- Floor of a plate reader's loading bay. Must catch 40 ml spilt on it, above electronics.
- Datum: top of the deck; x = 0 at its middle, y = 0 lies 72 mm behind its front edge; mm.
- Room: x -14 to 152, y -84.8 to 83, less a post of 11.4 diameter at (112, 80.5).
- Moving above: the plate carrier at z = 13. Its belt clamp, at z = 8.5, crosses the left edge. So do the belt, at z = 9, and a pin under the carrier, at z = 11 and y = 31.
- On the deck: screw heads 2.4 high at x = 84 and 125.5, y = -26.5 and -3.5; a nut 6.3 across and 1.5 high at (142, -55), with a screw end that rises through it to 3 above the deck.
- An idler's post with 7 mm washers rises from the deck at (75, 60), adjustable by ±3.3 in x. Its pulley starts at z = 7.5.
- M3 threads in the deck at (10, 77) and (95, 77).
- Wiped with water and 70% ethanol.
- 1,500 a year.

A spill must stay in one basin although screws and an idler stand in its floor. A polypropylene moulding gives a seamless basin that ethanol does not harm.

The left wall is only 6.5 mm high, so the belt clamp passes 2 mm above it. That sill sets the capacity: about 161 x 153 x 5 mm, or roughly 120 ml after the raised parts. A 40 ml spill stands less than 2 mm deep. The other walls rise to 11.5 mm, 1.5 mm below the carrier.

Closed caps, hollow to 3.5 mm, cover the screw heads and the screw end, so these need no holes. The idler's post does need one. It has a collar as high as the sill, 1 mm below the pulley, and long enough for the belt adjustment.

The floor is 1.5 mm thick, with a 1 mm radius at its edge for the cloth. Both fixing screws sit on tabs outside the rear wall, where their holes cannot leak.

CAD program (build123d, mm):

```python
"""Drip tray. The bay's floor, which is wiped with the carrier pushed in. Its one opening, for the idler, has a collar as high as its sill."""

from build123d import *

DRAFT = 1
DECK_POSTS = [(side * x, y) for x, y in ((142, -55), (157.5, 64)) for side in (-1, 1)]
PLATE_Y = -15
SMALL_R = 3
DRIVE_X = -135
BELT_C = 210
BELT_Y = 60
IDLER_X = DRIVE_X + BELT_C
IDLER_SLOT = 10
TRAY, TRAY_T, TRAY_H, TRAY_SILL, TRAY_SCREWS = (-13, 151.5, -84.3, 72), 1.5, 11.5, 6.5, [(x, 77) for x in (10, 95)]  # holds 120 ml
SOURCE_X = 80
SOURCE_HOLES = (-11.5, 11.5)
MOTOR_PLATE_T = 8
LAMP_AT = 36
LAMP_T = 19
CUT = Mode.SUBTRACT
UP = (Align.CENTER, Align.CENTER, Align.MIN)
OUTWARD = (-1, 1, -1, 1)


def area(x0, x1, y0, y1, radius=0, mode=Mode.ADD):
    with Locations(((x0 + x1) / 2, (y0 + y1) / 2)):
        RectangleRounded(x1 - x0, y1 - y0, radius, mode=mode) if radius else Rectangle(x1 - x0, y1 - y0, mode=mode)


def slab(bounds, z0, z1, radius=0, taper=0, mode=Mode.ADD):
    """A rectangle extruded from z0 to z1."""
    with BuildSketch(Plane.XY.offset(z0), mode=Mode.PRIVATE) as outline:
        area(*bounds, radius)
    extrude(outline.sketch, amount=z1 - z0, taper=taper, mode=mode)


def rounds(d, z0, z1, at=((0, 0),), mode=Mode.ADD):
    with Locations(*[(x, y, z0) for x, y in at]):
        Cylinder(d / 2, z1 - z0, align=UP, mode=mode)


def holes(d, z0, z1, at=((0, 0),)):
    rounds(d, z0, z1, at, CUT)


HANGER_X = (SOURCE_X + MOTOR_PLATE_T / 2, SOURCE_X + LAMP_AT + LAMP_T / 2)
TRAY_CAPS = [(x, PLATE_Y, 8, 2 * SOURCE_HOLES[1] + 8) for x in HANGER_X] + [(*DECK_POSTS[1], 8, 10)]  # over the screw heads and the nut on the deck
TRAY_COLLAR, CAP_H = (IDLER_X, BELT_Y, IDLER_SLOT + 6, 9), 3.5


def mound(x, y, length, width, grow, height, mode=Mode.ADD):
    with BuildPart(mode=Mode.PRIVATE) as shape:
        slab((-length / 2 - grow, length / 2 + grow, -width / 2 - grow, width / 2 + grow), 0, height, SMALL_R + grow)
        draft(shape.faces().group_by(Axis.Z)[1], Plane.XY, 2 * DRAFT)
    add(Pos(x, y) * shape.part, mode=mode)


with BuildPart() as tray:
    slab(TRAY, 0, TRAY_H, 5, DRAFT)
    slab([v - (TRAY_T - 0.1) * side for v, side in zip(TRAY, OUTWARD)], TRAY_H, TRAY_T, 3.6, DRAFT, CUT)
    fillet(tray.faces().filter_by(Plane.XY).sort_by(Axis.Z)[1].edges(), 1)
    slab((TRAY[0] - 5, TRAY[0] + 6, TRAY[2] - 5, TRAY[3] + 5), TRAY_H, TRAY_SILL, taper=3 * DRAFT, mode=CUT)
    for cap in TRAY_CAPS:
        mound(*cap, TRAY_T, CAP_H + TRAY_T)
        mound(*cap, 0, CAP_H, CUT)
    mound(*TRAY_COLLAR, TRAY_T, TRAY_SILL)
    mound(*TRAY_COLLAR, 0, TRAY_SILL, CUT)
    for x, y in TRAY_SCREWS:
        slab((x - 6, x + 6, TRAY[3] - 5, y + 5), 0, TRAY_T, 3, DRAFT)
    holes(3.6, 0, TRAY_T, TRAY_SCREWS)

result = tray.part
```
